- Carries current between an AA cell's end and a lead in a walking toy. Two per toy, 200,000 a year.
- Datum: the floor of the battery bay, on the cell's centre line. The cell's axis is 7.3 mm above the floor.
- Sits in a plastic slot against the bay's solid end wall. The slot is 9.0 mm wide at the floor, opens by 0.5° a side, is 0.43 mm deep, and ends 14.8 mm up. Lips cover 0.6 mm of each side edge.
- An opening 3.0 × 1.05 mm passes through the 1.4 mm floor. The lead, 28 AWG, is soldered below it.
- One terminal meets the cell's plus button; the other has a 4.8 mm coil spring soldered on the cell's axis.
- Contact force up to 6 N; 0.46 A running, 1.5 A stalled.
- Must stay put when cells are changed. Indoor air, handling, occasional damp.

The end wall backs the contact, so it needs no spring stiffness of its own. A flat blank will do, with no bend to form or hold in tolerance.

I stamp it from 0.3 mm phosphor bronze, which slides into the 0.43 mm slot, and nickel plate it for clean contact and solder. The plate is 9 mm wide and 13 mm high, so it covers the cell's axis at 7.3 mm and stays below the top of the slot.

A barb on each edge, 3 mm up, stands 0.225 mm proud at its rounded tip. The slot is about 9.05 mm wide there, so each barb bites roughly 0.2 mm into the plastic and resists being drawn out. No screw or heat stake is needed.

A tag 2.4 mm wide runs 4.4 mm down through the floor, leaving 3 mm below it. Its 0.8 mm hole holds the stripped lead while it is soldered.

The part in build123d (millimetres):

```python
"""Battery terminal. Plate on z = 0, its solder tag through the floor of the bay at y = 0."""

import math
from build123d import *

BAY_FLOOR = 15
CONTACT_T, CONTACT_W, CONTACT_TAG_W, CONTACT_BARB = 0.3, 9, 2.4, 0.25
CONTACT_TOP = 28
TAG_L = 4.4
TAG_HOLE = 3.2
TAG_HOLE_D = 0.8


def tan(degrees):
    return math.tan(math.radians(degrees))


def flipped(outline):
    return [(-a, *rest) for a, *rest in reversed(outline)]


def both(half):
    """A symmetric outline from its +a half."""
    return [*half, *flipped([p for p in half if p[0]])]


def corners(outline):
    """Each corner, anticlockwise, with its radius and the directions in and out."""
    if sum(p[0] * q[1] - p[1] * q[0] for p, q in zip(outline, [*outline[1:], outline[0]])) < 0:
        outline = outline[::-1]
    at = [Vector(*p[:2]) for p in outline]
    return [(p, (*outline[k], 0)[2], (p - at[k - 1]).normalized(), (at[(k + 1) % len(at)] - p).normalized()) for k, p in enumerate(at)]


def figure(outline):
    """The outline as a face, its corners rounded as far as its sides leave room."""
    bends, runs = corners(outline), []
    cuts = [r * tan(a.get_angle(b) / 2) for _, r, a, b in bends]
    room = [0.98 * (bends[k][0] - bends[k - 1][0]).length / max(cuts[k] + cuts[k - 1], 1e-9) for k in range(len(bends))]
    for k, (p, r, a, b) in enumerate(bends):
        half, fits = math.radians(a.get_angle(b)) / 2, min(1, room[k], room[(k + 1) % len(bends)])
        r, cut = r * fits, cuts[k] * fits
        runs.append((p - a * cut, p + (b - a).normalized() * (r / math.cos(half) - r), p + b * cut) if r else (p,))
    edges = []
    for run, following in zip(runs, [*runs[1:], runs[0]]):
        if len(run) == 3:
            edges.append(Edge.make_three_point_arc(*run))
        edges.append(Edge.make_line(run[-1], following[0]))
    return Face(Wire(edges))


def prism(plane, outline, start, end):
    with BuildPart() as part:
        with BuildSketch(plane.offset(start)):
            add(figure(outline))
        extrude(amount=end - start)
    return part.part


def barbed(half, at):
    """A barb on the edge of a contact; it goes into its slot toward -y."""
    return [(half, at - 1.6), (half + CONTACT_BARB, at, 0.15), (half, at)]


def terminal_outline():
    """Solder tag and plate."""
    top = CONTACT_TOP - BAY_FLOOR
    return both([(CONTACT_TAG_W / 2, -TAG_L, 0.6), (CONTACT_TAG_W / 2, 0, 0.15), (CONTACT_W / 2, 0, 0.3), *barbed(CONTACT_W / 2, 3), (CONTACT_W / 2, top, 0.6)])


with BuildPart() as terminal:
    add(prism(Plane.XY, terminal_outline(), 0, CONTACT_T))
    with Locations((0, -TAG_HOLE, CONTACT_T)):
        Hole(TAG_HOLE_D / 2)

result = terminal.part
```
